Please design the clockwise propeller, seen from above, for a toy quadcopter. It goes on a plain 1.0 mm motor shaft that stands 4 mm out of a fixed pod 9 mm across; take heights from the pod's top. It turns inside a duct of about 22.7 mm radius at that level, and must not touch the duct when the toy is knocked. Each has to lift 16 gf at about 28,000 rpm and 25 gf at about 35,000, with no more than 1.25 mN m from the motor. Parents must be able to push on a spare by hand. Blades will hit fingers and furniture now and then. Each toy takes two of this hand, so 200,000 a year.

PP bends where a stiffer plastic would chip, and it is injection moulded.

The propeller is 41.4 mm across, which leaves 2 mm to the duct. Two blades, up to 7.2 mm wide, twist from 30° at the root to 13° at the tip, because the tip moves faster through the same air. Measured along the shaft, they are 0.9 mm thick in the middle and 0.5 mm at the edges.

At 35,000 rpm a blade of 0.076 g with its centre at 11.8 mm pulls with about 12 N. On the 2.4 mm² at the hub that is 5 MPa, well within PP's strength.

The hub's bore is 1.1 mm with three flats on a 0.9 mm circle. The shaft crushes the flats, which grips without stretching the whole hub. The bore is 3.3 mm deep and its floor stops on the shaft's end, so every spare sits 0.7 mm above the pod. A small hole lets the air out.

Without a mark, nothing but the twist would tell this propeller from the toy's anticlockwise ones, and a spare of the wrong hand pushes down instead of lifting. So each blade has a letter A on its upper face, 2 mm high and raised 0.15 mm along the shaft; one on both blades keeps the balance. It stands 7 mm from the axis, where the blade moves at a third of the tip's speed and the letter disturbs the air little. The anticlockwise propeller's designer is asked for a B of the same size in the same place. Parents then match a spare to the letter on the propeller that came off, or on the one diagonally across the toy, which is of the same hand.

CAD program (build123d, mm):

```python
"""Propeller A. The origin is on the shaft's axis at the hub's underside, 0.7 mm above the pod's top.

MOTOR_TOP and PROP_Z are heights above the toy's feet, where the pod's top is at 20. SHAFT_OUT counts from the motor's top, 1 mm below the pod's.
"""

from math import radians, tan
from build123d import *

DRAFT = 1
SHAFT_OUT = 5
MOTOR_TOP = 19
PROP_Z = 20.7
HUB_D, HUB_H, HUB_SHOULDER, HUB_TOP_D = 3.8, 4.1, 3.1, 2.6
HUB_BORE, HUB_GRIP, HUB_VENT = 1.1, 0.9, 0.6  # the bore, and the circle inside its three flats
HUB_DEPTH = MOTOR_TOP + SHAFT_OUT - PROP_Z  # the bore's floor stops on the shaft's end and so sets the gap over the pod
BLADE_Z = 1.8
BLADE = [(0.9, 2.6, 30), (3.5, 3.9, 30), (7, 5.8, 27), (11.5, 7.1, 21), (15.5, 7.2, 17), (18.5, 6, 15), (20, 4.2, 14), (20.7, 2, 13)]  # radius, width from above, pitch angle
BLADE_T, BLADE_EDGE, BLADE_CAMBER = 0.9, 0.5, 0.05
LETTER_R, LETTER_RISE = 7, 0.15  # the A that tells the hand: its middle's radius, and how far it stands up along the shaft
LETTER = [(-1, -1), (-0.6, -1), (-0.44, -0.6), (0.44, -0.6), (0.6, -1), (1, -1), (0.2, 1), (-0.2, 1)]
LETTER_EYE = [(-0.3, -0.25), (0.3, -0.25), (0, 0.5)]
UP = (Align.CENTER, Align.CENTER, Align.MIN)


def lean(height, angle=DRAFT):
    return height * tan(radians(angle))


def blade_line(station, hand, across, rise):
    """A point of a blade's mean line, lifted by rise; across runs from -1 to 1 between the edges, and the higher one leads."""
    radius, width, pitch = station
    return radius, across * width / 2, BLADE_Z + hand * lean(across * width / 2, pitch) + BLADE_CAMBER * width * (1 - across ** 2) + rise


hand = -1

with BuildPart() as blade:
    sections = []
    for station in BLADE:
        with BuildLine(mode=Mode.PRIVATE) as section:
            back, face = [Spline(*[blade_line(station, hand, across, side * thick / 2) for across, thick in ((-1, BLADE_EDGE), (0, BLADE_T), (1, BLADE_EDGE))]) for side in (1, -1)]
            Line(back @ 1, face @ 1)
            Line(face @ 0, back @ 0)
        sections.append(Face(section.wire()))
    loft(sections)
with BuildPart() as letter:  # cut from a lifted copy of the blade, so that it follows the upper face
    with BuildSketch():
        with Locations((LETTER_R, 0)):
            Polygon(*LETTER, align=None)
            Polygon(*LETTER_EYE, align=None, mode=Mode.SUBTRACT)
    extrude(amount=HUB_H)
    with Locations((0, 0, LETTER_RISE)):
        add(blade.part, mode=Mode.INTERSECT)
with BuildPart() as prop:
    with BuildSketch(Plane.XZ) as hub:
        Polygon((0, 0), (HUB_D / 2, 0), (HUB_D / 2, HUB_SHOULDER), (HUB_TOP_D / 2, HUB_H), (0, HUB_H), align=None)
        fillet(hub.vertices().group_by(Axis.Y)[-1].sort_by(Axis.X)[-1], 0.5)
    revolve(axis=Axis.Z)
    with PolarLocations(0, 2):
        add(blade.part)
        add(letter.part)
    with BuildSketch():  # the flats are crushed by the 1 mm shaft, which spares the hub a hoop strain
        Circle(HUB_BORE / 2)
        RegularPolygon(HUB_GRIP / 2, 3, major_radius=False, mode=Mode.INTERSECT)
    extrude(amount=HUB_DEPTH, mode=Mode.SUBTRACT)
    Cylinder(HUB_VENT / 2, HUB_H, align=UP, mode=Mode.SUBTRACT)
    Cone(HUB_BORE / 2 + 0.15, HUB_GRIP / 2 - 0.05, 0.4, align=UP, mode=Mode.SUBTRACT)

result = prop.part
```
